Inside a small drone, a processor of 15 x 15 mm that gives off 6 W hangs under a circuit board, and this part must carry its heat into the air of a fan below. Measured from the processor's centre and the board's underside, with y toward the tail, the processor stands 1.4 mm down and takes a 1 mm thermal pad to be squeezed to 0.8 mm; M2 screws come through the board at x ±17 mm, y 12.4 and −12 mm; the 30 mm square fan is centred at y −7.1 mm with its top 6.4 mm down; and the air leaves mostly through fourteen slots a side at x ±21.7 mm, spaced 2.8 mm apart from y −26.7 to 9.7 mm with one in line with the fan's centre, and partly through two rows of smaller slots across the casing at y −24.7 and 10.5 mm. Sockets on the board are centred 18 mm ahead and 20 mm behind, the casing's floor is 12.7 mm down, and 8,000 are needed yearly.

The fan blows straight up, and the air must then turn sideways to the slots. A flat plate, 46 x 30.9 x 1.5 mm, spreads the heat and turns the flow, with 2.7 mm left above the fan.

The fins stand only along the two sides, beside the fan, where most of the air leaves. There are eleven a side, 1.3 mm thick and 4.5 mm deep, at the slots' own 2.8 mm pitch but half a step off, so nine of the ten gaps on each side face a slot.

Fins and underside give about 2,800 mm². At an assumed 50 W/m²K, 6 W / (50 x 0.0028) is 43 K above the air, which a test must confirm.

Four 5 mm posts meet the board and set the pad's squeeze, so the screws can't crush the processor. Die-cast A380 gives fins and posts in one piece with 2 to 3° of draft; only the M2 holes are drilled and tapped afterwards. The foremost fin on each side is 5.5 mm long and the others 6 mm: at full length it would overhang the plate's rounded corner by 0.13 mm and catch in the die. Its outer end, at x ±21.9 mm, lies 0.11 mm inside the plate's edge.

CAD program (build123d, mm):

```python
"""Heat sink. The board's underside is at z = 58, and the processor's centre at x = 0, y = -6.4."""

import math
from collections import namedtuple
from build123d import *

LOW_BOARD_Z = 58
FAN_Y = -13.5
VENT_PITCH = 2.8


def outline(points):
    """A closed outline through (u, v) or (u, v, corner radius)."""
    corners = []
    for k, (u, v, *radius) in enumerate(points):
        here = Vector(u, v)
        if radius and radius[0]:
            a, b = ((Vector(*p[:2]) - here).normalized() for p in (points[k - 1], points[(k + 1) % len(points)]))
            half = math.acos(a.dot(b)) / 2
            reach = radius[0] / math.tan(half)
            corners.append((here + a * reach, here + (a + b).normalized() * radius[0] * (1 / math.sin(half) - 1), here + b * reach))
        else:
            corners.append((here,))
    edges = []
    for corner, following in zip(corners, corners[1:] + corners[:1]):
        if len(corner) > 1:
            edges.append(Edge.make_three_point_arc(*corner))
        if (corner[-1] - following[0]).length > 1e-5:
            edges.append(Edge.make_line(corner[-1], following[0]))
    return Wire(edges)


def inset(points, by, radii=True):
    """The outline moved inward all round."""
    turn = math.copysign(1, sum(a[0] * b[1] - b[0] * a[1] for a, b in zip(points, [*points[1:], points[0]])))
    moved = []
    for k, (u, v, *radius) in enumerate(points):
        here = Vector(u, v)
        a, b = (here - Vector(*points[k - 1][:2])).normalized(), (Vector(*points[(k + 1) % len(points)][:2]) - here).normalized()
        shift = Vector(-a.Y - b.Y, a.X + b.X) * (turn * by / (1 + a.dot(b)))
        if radii and radius and radius[0]:
            radius = [max(radius[0] - by * turn * math.copysign(1, a.cross(b).Z), 0.2)]
        moved.append((u + shift.X, v + shift.Y, *radius))
    return moved


def rect(w, l, r=0, at=(0, 0)):
    return [(at[0] + a * w / 2, at[1] + b * l / 2, r) for a, b in ((1, -1), (1, 1), (-1, 1), (-1, -1))]


def pairs(spots):
    """Each spot on the left and on the right."""
    return [(side * x, *rest) for x, *rest in spots for side in (1, -1)]


def stack(levels, on=Plane.XY):
    """A solid ruled through (height, outline) levels."""
    return Solid.make_loft([on.offset(z) * outline(points) for z, points in levels], ruled=True)


def pad(points, z0, z1, draft=1.0, on=Plane.XY):
    """The outline at z0, extruded to z1 and narrowing by the draft."""
    if not draft:
        return Solid.extrude(on.offset(z0) * Face(outline(points)), on.z_dir * (z1 - z0))
    return stack([(z0, points), (z1, inset(points, abs(z1 - z0) * math.tan(math.radians(draft))))], on)


def turned(profile, at=(0, 0), on=Plane.XY):
    """The (radius, height) profile revolved about the plane's normal."""
    return on * (Pos(*at[:2]) * Solid.revolve(Plane.XZ * Face(outline(profile)), 360, Axis.Z))


def post(d, z0, z1, at=(0, 0), draft=1.0, on=Plane.XY):
    """A boss or cored hole, d across at z0 and narrowing toward z1."""
    return turned([(0, z0), (d / 2, z0), (d / 2 - abs(z1 - z0) * math.tan(math.radians(draft)), z1), (0, z1)], at, on)


Drill = namedtuple("Drill", "at along d depth tap tap_depth countersink ream", defaults=(0, 0, 0, 0))


def drilled(hole):
    """What a drill takes out, with its point, thread and countersink."""
    r = (hole.ream or hole.d) / 2
    profile = [(r, 0), (r, hole.depth), (0, hole.depth + 0.6 * r), (0, 0)]
    if hole.tap:
        profile[:1] = [(hole.tap / 2, 0), (hole.tap / 2, hole.tap_depth), (r, hole.tap_depth)]
    if hole.countersink:
        profile[:1] = [(hole.countersink / 2, 0), (profile[0][0], hole.countersink / 2 - profile[0][0])]
    return turned(profile, on=Plane(hole.at, z_dir=hole.along))


def join(*solids):
    add(list(solids))


def cut(*solids):
    add(list(solids), mode=Mode.SUBTRACT)


def drill(holes):
    cut(*map(drilled, holes))


PROCESSOR, THERMAL_PAD, PAD_SQUEEZE = (15, 15, 1.4), (15, 15, 1), 0.2
SINK_Z, SINK_Y, SINK_SCREWS = LOW_BOARD_Z - PROCESSOR[2] - THERMAL_PAD[2] + PAD_SQUEEZE, (-21.4, 9.5), [(17, 6), (17, -18.4)]  # the screws stand round the processor


def heat_sink_holes():
    return [Drill((x, y, LOW_BOARD_Z), (0, 0, -1), 1.6, 5.4, 2, 5.2) for x, y in pairs(SINK_SCREWS)]


def heat_sink_casting():
    y0, y1 = SINK_Y
    with BuildPart() as sink:
        add(pad(rect(46, y1 - y0, 2, (0, (y0 + y1) / 2)), SINK_Z, SINK_Z - 1.5, 2))
        join(*(pad(rect(6, 1.3, 0.4, (x, FAN_Y + VENT_PITCH * (k - 2.5))), SINK_Z - 1.4, SINK_Z - 6, 2) for x in (-19.4, 19.4) for k in range(1, 11)),
             *(pad(rect(5.5, 1.3, 0.4, at), SINK_Z - 1.4, SINK_Z - 6, 2) for at in pairs([(19.15, FAN_Y - 2.5 * VENT_PITCH)])),  # the foremost fins, short enough to stay inside the plate's round corners
             *(post(5, SINK_Z - 0.1, LOW_BOARD_Z, at, 3) for at in pairs(SINK_SCREWS)))
    return sink.part


with BuildPart() as sink:
    add(heat_sink_casting())
    drill(heat_sink_holes())

result = sink.part
```
